An aluminium engine block rides on a pallet on four of these, which hold its underside 44 mm above a 12 mm plate and locate it by holes of 10.4 mm diameter and 10 mm depth. The block is lowered on from above, and load and block together reach 50 kg, which may rest on only two of the four; when the pallet hits a stop, one of them can take 625 N sideways at the block. The plate can be reached from below, the blocks arrive wet with coolant, and the yearly need is 320.

The part has to carry, locate and guide, so I turn it as one stepped pin from C45 and blacken it.

The body is 20 mm in diameter and 44 mm high, and its shoulder supports the block. Above it a 10 mm nose fits the 10.4 mm hole. The nose is cylindrical for 5 mm, then tapers to 6 mm to find the hole as the block comes down. It ends 9 mm above the shoulder, 1 mm short of the hole's bottom, so the weight rests on the shoulder.

An M8 thread 16 mm deep in the foot takes a screw from below the plate, which leaves the top clear.

The side blow acts about 46.5 mm above the foot: 625 × 46.5 = 29 N m. Round the threaded hole, that gives 38 MPa.

CAD program (CadQuery, mm):

```python
"""Support pin."""

import cadquery as cq

PITCH = {3: 0.5, 4: 0.7, 5: 0.8, 6: 1, 8: 1.25, 10: 1.5}
SUPPORT_D = 20
SUPPORT_H = 44


def drill(d, depth):
    return cq.Workplane("XY").circle(d / 2).extrude(depth)


def tap(d, depth):
    """Blind thread, with the tap drill running on by three pitches."""
    return drill(d, depth).union(drill(round(d - PITCH[d] + 0.01, 1), depth + 3 * PITCH[d]))


def turn(*points):
    """Revolves a half section of (radius, z) points about z."""
    return cq.Workplane("XZ").polyline(points).close().revolve(360, (0, 0), (0, 1))


def pallet_pin(d, height, *top, thread=16):
    pin = turn((0, 0), (d / 2, 0), (d / 2, height - 1), (d / 2 - 1, height), *(top or [(0, height)]))
    return pin.cut(tap(8, thread))


result = pallet_pin(SUPPORT_D, SUPPORT_H, (5, SUPPORT_H), (5, SUPPORT_H + 5), (3, SUPPORT_H + 9), (0, SUPPORT_H + 9))
```
